This part ties a carrying handle to the underside of a rebar bender's forged frame and must pass on a 300 N lift. Take the plane through the handle's two legs and the tool's axis as datums: the legs are 18 mm tubes with 140 mm clear between them, ending 58 mm below the axis, and they can be welded to; the frame offers a flat seat 56 mm wide and 54 mm below the axis, starting 3 mm behind the plane, with two M6 threads 12 mm behind it and 12 mm either side of centre. Ahead of the seat the frame steps down 4 mm with a 2 mm corner radius, the floor is 63 mm below the axis, and 3,000 a year go to outdoor sites.

Bright angle of 25 x 25 x 5 mm in S355, sawn to 140 mm, needs no tooling and welds straight to the tubes. Its upright leg gives each weld 24 mm of height on the tube.

The upright is cut away over the middle 58 mm to clear the frame. The flat leg is notched 6 mm deep there too, so it starts behind the step and its corner radius. What remains is a 19 x 5 mm strip under the seat. Lifting presses it against the frame, so the tool doesn't hang on the screws. With 150 N per leg acting 51 mm outside the frame's edge, the strip bends at 7.65 N m. Beside a screw hole 12.4 mm of width remain, which gives at most 148 MPa.

The 5 mm thickness leaves 4 mm to the floor for low screw heads. Toward the ends the flat leg tapers to 6 mm. Two 6.6 mm holes take the M6 screws.

The part in CadQuery (millimetres):

```python
"""Handle bracket. Angle 25 x 25 x 5 between the handle's legs, notched for the frame. Origin at the middle of its heel,
1 mm ahead of the plane through the handle's legs and 59 mm below the tool's axis; x points rearward, z up."""

import cadquery as cq

SIDES = (-1, 1)
X_NECK = 165
X_HANDLE = 168
BED_W = 56
KEEL_CORNER = 2
X_KEEL_SEAT = X_NECK + 6  # the frame's seat begins here, 3 mm behind the legs' plane
TUBE_D = 18
HANDLE_W = 158
BRACKET_LEG, BRACKET_T, BRACKET_X = 25, 5, X_HANDLE - 1
BRACKET_SCREWS = [(BRACKET_X + 13, y) for y in (-12, 12)]
BRACKET_NOTCH, BRACKET_NOTCH_L, BRACKET_RIM, BRACKET_TAPER_Y = BED_W + 2, X_KEEL_SEAT + KEEL_CORNER - BRACKET_X, 6, 56
BRACKET_CORNER = 3
CLEARANCE = {4: 4.5, 5: 5.5, 6: 6.6, 8: 9}


bracket = (
    cq.Workplane("XZ")
    .polyline([(0, 0), (BRACKET_LEG, 0), (BRACKET_LEG, BRACKET_T), (BRACKET_T, BRACKET_T), (BRACKET_T, BRACKET_LEG), (0, BRACKET_LEG)])
    .close()
    .extrude((HANDLE_W - TUBE_D) / 2, both=True)
)

bracket = bracket.cut(
    cq.Workplane("XY", origin=(0, 0, BRACKET_T))
    .box(BRACKET_T, BRACKET_NOTCH, BRACKET_LEG - BRACKET_T, centered=(False, True, False))
)
bracket = bracket.cut(
    cq.Workplane("XY")
    .box(2 * BRACKET_NOTCH_L, BRACKET_NOTCH, BRACKET_T, centered=(True, True, False))
    .edges("|Z")
    .fillet(BRACKET_CORNER)
)

for side in SIDES:
    taper = (
        cq.Workplane("XY")
        .polyline([(BRACKET_LEG, side * BED_W / 2), (BRACKET_RIM, side * BRACKET_TAPER_Y), (BRACKET_RIM, side * HANDLE_W),
                   (BRACKET_LEG, side * HANDLE_W)])
        .close()
        .extrude(BRACKET_T)
        .edges(cq.selectors.NearestToPointSelector((BRACKET_RIM, side * BRACKET_TAPER_Y, BRACKET_T / 2)))
        .fillet(6)
    )
    bracket = bracket.cut(taper)

bracket = bracket.cut(
    cq.Workplane("XY")
    .pushPoints([(x - BRACKET_X, y) for x, y in BRACKET_SCREWS])
    .circle(CLEARANCE[6] / 2)
    .extrude(BRACKET_T)
)

result = bracket
```
